Each of a robot's two flippers has an outer side plate that takes the drive from the pivot shaft; 200 are needed a year. The shaft ends in a 15.9 mm square with its corners cut to 19.9 mm diameter, reaches 7.6 mm past the plate's inner face and has an M8 thread; a clutch limits it to 62 N m. With x along the arm from the pivot, an idler axle with a 12.5 mm spigot, 2 mm long, is clamped by an M8 screw at x = 224.2, and four spacer posts by M3 screws at (92, ±37) and (172, ±20). The plate must stay inside a rubber belt whose teeth run round circles of 73.8 mm radius at the pivot and 29.3 mm at the axle, an eccentric that puts this circle's centre 2.5 mm off the spigot's, and it scrapes along walls and stairs.

The shaft's square needs a pocket with a floor, so that the M8 screw can pull the plate on. I start from 12 mm 6061 plate, blanked by laser, then mill the pocket, seats and edges and anodise it. The pocket is 16 mm square and 8 mm deep, which leaves a 4 mm floor under the screw.

If one arm takes all 62 N m, the flats see about 62,000 / (4 × ½ × 6 × 7.6 × 4) = 170 MPa at their edges. 6061-T6 yields at 276 MPa.

The outline follows the belt: 33 mm radius at the heel, shoulders at x = 62, 24 mm at the tip. A crescent and a tapered window take weight out and leave edge bands of about 21 mm or more. Post and axle screws are countersunk and the outer edges of outline, window and crescent chamfered 0.8 mm, so that little catches on a stair. The crescent needs this as much as the other two: left sharp, its edge would catch on the face that scrapes. A 12.6 mm recess, 2.3 mm deep, seats the axle's spigot.

CAD program (CadQuery, mm):

```python
"""Outer arm."""

import math
import cadquery as cq

SIDES = (-1, 1)  # signs of y; x runs along the arm from the pivot, y across it
PITCH = 12.7
WHEEL_TEETH, TIP_TEETH = 38, 16
FLIPPER_BELT_TEETH = 63
WHEEL_PITCH_R, TIP_PITCH_R = (n * PITCH / math.tau for n in (WHEEL_TEETH, TIP_TEETH))


def centre_distance(length, r1, r2):
    """Distance of two wheels inside a loop of that length."""
    distance = length / 3
    for _ in range(30):
        lean = math.asin((r1 - r2) / distance)
        distance = (length - math.pi * (r1 + r2) - 2 * lean * (r1 - r2)) / 2 / math.cos(lean)
    return distance


ARM_LENGTH = centre_distance(FLIPPER_BELT_TEETH * PITCH, WHEEL_PITCH_R, TIP_PITCH_R)
SHAFT_SQUARE = 16
OUTER_ARM_T = 12
ARM_HEEL_R, ARM_TIP_R, ARM_SHOULDER, ARM_EDGE = 33, 24, (62, 59), 0.8
KIDNEY_R, KIDNEY_CORNER, KIDNEY_TOP, KIDNEY_ROUNDS = (39, 75), 24, 36, (2.5, 20)
WINDOW_BASE, WINDOW_CROWN, WINDOW_POINT, WINDOW_ROUND = (88, 30), 103, (204, 5), 2.5
ARM_POSTS = ((92, 37), (172, 20))
ARM_SCREWS = [(x, s * y) for x, y in ARM_POSTS for s in SIDES]
SQUARE_DEPTH = 8
SQUARE_ROUND = 2.2
TIP_DRAW = 0.3
TIP_SPIGOT_D = 12.5
TIP_RECESS = 2
CLEAR = {3: 3.4, 4: 4.5, 5: 5.5, 6: 6.6, 8: 8.5}
SUNK_HEAD = 2.24  # of the diameter, ISO 10642


def sunk_holes(plate, thickness, points, d):
    top = plate.faces(">Z").workplane(origin=(0, 0, thickness))
    return top.pushPoints(points).cskHole(CLEAR[d], SUNK_HEAD * d, 90)


def touching(centre, radius, point, way):
    """Where a line from the point touches the circle, on the side given by way."""
    dx, dy = point[0] - centre[0], point[1] - centre[1]
    angle = math.atan2(dy, dx) + way * math.acos(radius / math.hypot(dx, dy))
    return (centre[0] + radius * math.cos(angle), centre[1] + radius * math.sin(angle))


def flip(p):
    return (p[0], -p[1])


def arm_plate(heel_r, thickness):
    """The inside lies on z = 0."""
    heel, tip = touching((0, 0), heel_r, ARM_SHOULDER, 1), touching((ARM_LENGTH, 0), ARM_TIP_R, ARM_SHOULDER, -1)
    outline = (
        cq.Workplane("XY")
        .moveTo(*heel)
        .lineTo(*ARM_SHOULDER)
        .lineTo(*tip)
        .threePointArc((ARM_LENGTH + ARM_TIP_R, 0), flip(tip))
        .lineTo(*flip(ARM_SHOULDER))
        .lineTo(*flip(heel))
        .threePointArc((-heel_r, 0), heel)
        .close()
        .extrude(thickness)
        .edges("|Z")
        .filter(lambda e: abs(e.Center().x - ARM_SHOULDER[0]) < 1e-4)
        .fillet(12)
    )
    window = (
        cq.Workplane("XY")
        .moveTo(*WINDOW_BASE)
        .threePointArc((WINDOW_CROWN, 0), flip(WINDOW_BASE))
        .lineTo(*flip(WINDOW_POINT))
        .lineTo(*WINDOW_POINT)
        .close()
        .extrude(thickness)
        .edges("|Z")
        .fillet(WINDOW_ROUND)
    )
    plate = outline.cut(window).faces(">Z").edges().chamfer(ARM_EDGE)
    plate = sunk_holes(plate, thickness, ARM_SCREWS, 3)
    plate = sunk_holes(plate, thickness, [(ARM_LENGTH, 0)], 8)
    # seat of the tip axle
    seat = cq.Workplane("XY").center(ARM_LENGTH, 0).circle((TIP_SPIGOT_D + 0.1) / 2).extrude(TIP_RECESS + TIP_DRAW)
    return plate.cut(seat)


inner, outer = ((math.sqrt(r * r - y * y), y) for r, y in zip(KIDNEY_R, (KIDNEY_CORNER, KIDNEY_TOP)))
kidney = (
    cq.Workplane("XY")
    .moveTo(*inner)
    .threePointArc((KIDNEY_R[0], 0), flip(inner))
    .lineTo(*flip(outer))
    .threePointArc((KIDNEY_R[1], 0), outer)
    .close()
    .extrude(OUTER_ARM_T)
    .edges("|Z").edges(">X").fillet(KIDNEY_ROUNDS[1])
    .edges("|Z").edges("<X").fillet(KIDNEY_ROUNDS[0])
)
kidney_rim = cq.selectors.BoxSelector(
    (inner[0] - 2, -KIDNEY_TOP - 2, OUTER_ARM_T - 0.1),
    (KIDNEY_R[1] + 2, KIDNEY_TOP + 2, OUTER_ARM_T + 0.1),
    boundingbox=True,
)
square = (
    cq.Workplane("XY")
    .rect(SHAFT_SQUARE, SHAFT_SQUARE)
    .extrude(SQUARE_DEPTH)
    .edges("|Z")
    .fillet(SQUARE_ROUND)
)

result = (
    arm_plate(ARM_HEEL_R, OUTER_ARM_T)
    .cut(kidney)
    .faces(">Z")
    .edges(kidney_rim)
    .chamfer(ARM_EDGE)
    .cut(square)
    .faces(">Z")
    .workplane(origin=(0, 0, OUTER_ARM_T))
    .hole(CLEAR[8])
)
```
